We need the gear that takes a thumb motor's torque to two toothed sectors. Measure everything forward from the motor's mounting face. The shaft is 4 mm and ends at 17, with a flat 0.5 deep around 4.75; the motor's pilot fills the first 2 mm. Both sectors have 42 teeth, module 1, 20°, profile shift −0.35, and run at 26 mm centres. Their teeth lie at 7.2 to 12 and at 14 to 18.8. A polymer bush, 3 mm bore and 3 long, waits at 20 to 23 to steady the far end. The gear goes in with the motor through a 13.5 mm hole, and the sectors are slid on from the front. Normal peak torque is 0.2 Nm. If the thumb runs unbraked into its stop, the teeth see about 450 N. It runs in grease. Two a year.

Centres of 26 mm with 42 teeth leave ten teeth here. Unshifted, so few would be badly undercut, so they take +0.35, which also matches the sectors. The tips are then 12.7 across and pass the 13.5 hole.

One toothed length of 12 mm serves both sectors, and a 0.8 chamfer at its front helps them into mesh. A tooth here can meet both sectors in one stroke and must bear the 450 N blow, so I hob it from 16MnCr5, case harden it and grind the journal. The journal is 2.96 across, for the 3 mm bush.

A 450 N blow is 2.25 Nm on the shaft. The 4.03 bore is 15 deep, so 14.5 mm of shaft is bonded; at 15 MPa that holds about 5.5 Nm. An M2.5 set screw in the 8 mm hub bears on the flat as well. The hub ends 0.5 short of the motor's pilot.

The model, in FreeCAD:

```python
"""Pinion, about the y axis. The motor's mounting face is at y = 26, and forward is -y."""

from math import acos, atan2, cos, degrees, pi, radians, sin, sqrt, tan

import FreeCAD as App
import Part
from FreeCAD import Vector

FORWARD = Vector(0, -1, 0)
UP = Vector(0, 0, 1)
LEAD_IN = 0.3
WALL = 6
INDEX_X = 20
POST_Z = 95
PIVOT_D = 3
BUSH_L = 3
MODULE, PRESSURE, BACKLASH = 1, 20, 0.06
PINION_TEETH = 10
SECTOR_TEETH = 42
SHIFT = 0.35
CENTRES = MODULE * (PINION_TEETH + SECTOR_TEETH) / 2
MOTOR_X = 17.5
MOTOR_Z = POST_Z - sqrt(CENTRES**2 - (INDEX_X - MOTOR_X) ** 2)
DRIVE_MESH = degrees(atan2(MOTOR_Z - POST_Z, MOTOR_X - INDEX_X))
PINION_Y, PINION_L, PINION_HUB_D, PINION_HUB_L, PINION_LEAD_IN = 7, 12, 8, 4.5, 0.8
PINION_JOURNAL, PINION_NECK, PINION_FLOOR = PIVOT_D - 0.04, 4.6, 8.5
MOTOR_SHAFT = 4
PINION_BORE = MOTOR_SHAFT + 0.03


def polar(r, angle):
    return Vector(r * cos(radians(angle)), 0, r * sin(radians(angle)))


def gear_radii(teeth, shift=0):
    """Root and tip."""
    return MODULE * (teeth / 2 - 1.25 + shift), MODULE * (teeth / 2 + 1 + shift)


def tooth_gap(teeth, shift=0):
    """One involute gap on the x axis."""
    root, tip = gear_radii(teeth, shift)
    angle = radians(PRESSURE)
    base = MODULE * teeth / 2 * cos(angle)
    at_base = (pi / 2 - 2 * shift * tan(angle) + BACKLASH / MODULE) / teeth - tan(angle) + angle
    rolls = [acos(base / (tip + 0.3)) * k / 5 for k in range(6)]
    flank = [polar(base / cos(a), degrees(at_base + tan(a) - a)) for a in rolls]
    foot = polar(root, degrees(at_base))
    curve = Part.BSplineCurve()
    curve.interpolate(flank)
    spline = curve.toShape()
    line = Part.LineSegment(foot, flank[0]).toShape()
    outer = Part.Arc(flank[-1], Vector(tip + 0.3, 0, 0), polar(tip + 0.3, -degrees(at_base + tan(rolls[-1]) - rolls[-1])))
    inner = Part.Arc(polar(root, -degrees(at_base)), Vector(root, 0, 0), foot)
    return Part.Face(Part.Wire([
        line, spline, outer.toShape(),
        spline.mirror(Vector(), UP), line.mirror(Vector(), UP), inner.toShape(),
    ]))


PINION_TIP = gear_radii(PINION_TEETH, SHIFT)[1]
PINION_BACK = PINION_Y + PINION_L
PINION_SCREW_Y = PINION_BACK + PINION_HUB_L / 2
PINION_END = WALL - BUSH_L
PINION_PROFILE = [
    (0, PINION_END), (PINION_JOURNAL / 2 - LEAD_IN, PINION_END), (PINION_JOURNAL / 2, PINION_END + LEAD_IN), (PINION_JOURNAL / 2, WALL + 0.2), (PINION_NECK / 2, PINION_Y),
    (PINION_TIP - PINION_LEAD_IN, PINION_Y), (PINION_TIP, PINION_Y + PINION_LEAD_IN), (PINION_TIP, PINION_BACK),
    (PINION_HUB_D / 2, PINION_BACK), (PINION_HUB_D / 2, PINION_BACK + PINION_HUB_L), (0, PINION_BACK + PINION_HUB_L),
]

# Its journal runs in the polymer bush, which takes most of a blow on the front sector off the motor.
points = [Vector(r, y, 0) for r, y in PINION_PROFILE]
section = Part.Face(Part.makePolygon(points + points[:1]))
pinion = section.revolve(Vector(), Vector(0, 1, 0), 360)

gap = tooth_gap(PINION_TEETH, SHIFT).extrude(Vector(0, PINION_L, 0))
gap.translate(Vector(0, PINION_Y, 0))
for k in range(PINION_TEETH):
    pinion = pinion.cut(gap.rotated(Vector(), FORWARD, k * 360 / PINION_TEETH))
pinion = pinion.rotated(Vector(), FORWARD, DRIVE_MESH)

back = Vector(0, PINION_BACK + PINION_HUB_L, 0)
pinion = pinion.cut(Part.makeCylinder(PINION_BORE / 2, back.y - PINION_FLOOR, back, FORWARD))
pinion = pinion.cut(Part.makeCone(PINION_BORE / 2 + LEAD_IN, PINION_BORE / 2 - 0.1, LEAD_IN + 0.1, back, FORWARD))
pinion = pinion.cut(Part.makeCylinder(2.5 / 2, PINION_HUB_D, Vector(0, PINION_SCREW_Y, 0), UP))

result = pinion
Part.show(result)
```
